A drone's motor and its speed controller share one mounting plate inside a round plastic cup, and we need that plate. Datum: the rotor's axis at the plate's underside, mm.

The cup offers four threaded M3 points at radius 53, on bearings 38°, 142°, 218° and 322°, with screws driven from above. Its wall stands at radius 56.3 there. The motor sits on top, with a base 46 across and four M4 threads on a 36 mm circle, at 45° to the arm's line. The controller hangs below on four rubber mounts with M3 studs 4 mm long, at radius 37 on the same bearings as the cup's points.

Air from the propeller must pass down to the controller. Peak thrust is 85 N upward, torque 3 N m, with steady vibration. The cup is open to rain. 900 a year.

Air has to get past, so the plate is a 48 mm disc under the motor with four 10 mm arms out to the cup's screws, and the space between the arms stays open. The arms' tips lie on a 56 mm radius and centre the plate in the cup with 0.3 mm to spare.

It is cut by laser from 4 mm 6061-T6, then drilled, countersunk and tapped in a jig, and tumbled. The thickness matches the 4 mm studs of the rubber mounts, which screw into tapped holes in the arms.

Each arm takes a quarter of 85 N at 29 mm from the disc's edge: 0.62 N m on 27 mm³, or 23 MPa. That is low enough for steady vibration.

The motor's M4 screws come from below and are countersunk, so their heads stay clear of the controller. R4 fillets ease the corners where arms meet disc. The middle has a 22 mm eye.

The model, in FreeCAD:

```python
"""Motor seat."""

import math

import FreeCAD as App
import Part
from FreeCAD import Vector

M3_CLEAR = 3.4
M4_CLEAR = 4.5
M4_SINK_D = 9
BOSS_R = 53
BOSS_TURNS = (38, 142, 218, 322)
SEAT_T = 4
SEAT_D = 48
SEAT_ARM_W = 10
SEAT_TIP_R = 56
SEAT_EYE_D = 22
ESC_EAR_R = 37
MOTOR_HOLES_D = 36


def polar(radius, angle):
    """The point so far out along that bearing."""
    turn = math.radians(angle)
    return Vector(radius * math.cos(turn), radius * math.sin(turn), 0)


def bar(start, end, width):
    along = (end - start).normalize() * (width / 2)
    side = Vector(-along.y, along.x, 0)
    strip = Part.Wire([
        Part.LineSegment(start - side, end - side).toShape(),
        Part.Arc(end - side, end + along, end + side).toShape(),
        Part.LineSegment(end + side, start + side).toShape(),
        Part.Arc(start + side, start - along, start - side).toShape(),
    ])
    return Part.Face(strip).extrude(Vector(0, 0, SEAT_T))


BOSSES = [polar(BOSS_R, turn) for turn in BOSS_TURNS]
ESC_SCREWS = [polar(ESC_EAR_R, turn) for turn in BOSS_TURNS]
MOTOR_SCREWS = [polar(MOTOR_HOLES_D / 2, angle) for angle in (45, 135, 225, 315)]


def seat_plate():
    """The tips of its arms centre it in the cup."""
    plate = Part.makeCylinder(SEAT_D / 2, SEAT_T)
    # Each bar runs through the centre and makes two opposite arms
    plate = plate.multiFuse([
        bar(BOSSES[0], BOSSES[2], SEAT_ARM_W),
        bar(BOSSES[1], BOSSES[3], SEAT_ARM_W),
    ])
    plate = plate.common(Part.makeCylinder(SEAT_TIP_R, SEAT_T)).removeSplitter()
    corners = []
    for edge in plate.Edges:
        centre = edge.CenterOfMass
        if (
            abs(centre.z - SEAT_T / 2) < 0.01
            and abs(math.hypot(centre.x, centre.y) - SEAT_D / 2) < 0.01
            and abs(centre.y) > 1
        ):
            corners.append(edge)
    plate = plate.makeFillet(4, corners)
    return plate.cut(Part.makeCylinder(SEAT_EYE_D / 2, SEAT_T))


holes = []
for boss in BOSSES:
    holes.append(Part.makeCylinder(M3_CLEAR / 2, SEAT_T, boss))
for screw in ESC_SCREWS:
    holes.append(Part.makeCylinder(3 / 2, SEAT_T, screw))
sink_depth = (M4_SINK_D - M4_CLEAR) / 2  # 90 degree countersink, from below
for screw in MOTOR_SCREWS:
    holes.append(Part.makeCylinder(M4_CLEAR / 2, SEAT_T, screw))
    holes.append(Part.makeCone(M4_SINK_D / 2, M4_CLEAR / 2, sink_depth, screw))

seat = seat_plate().cut(holes).removeSplitter()

result = seat
Part.show(result)
```
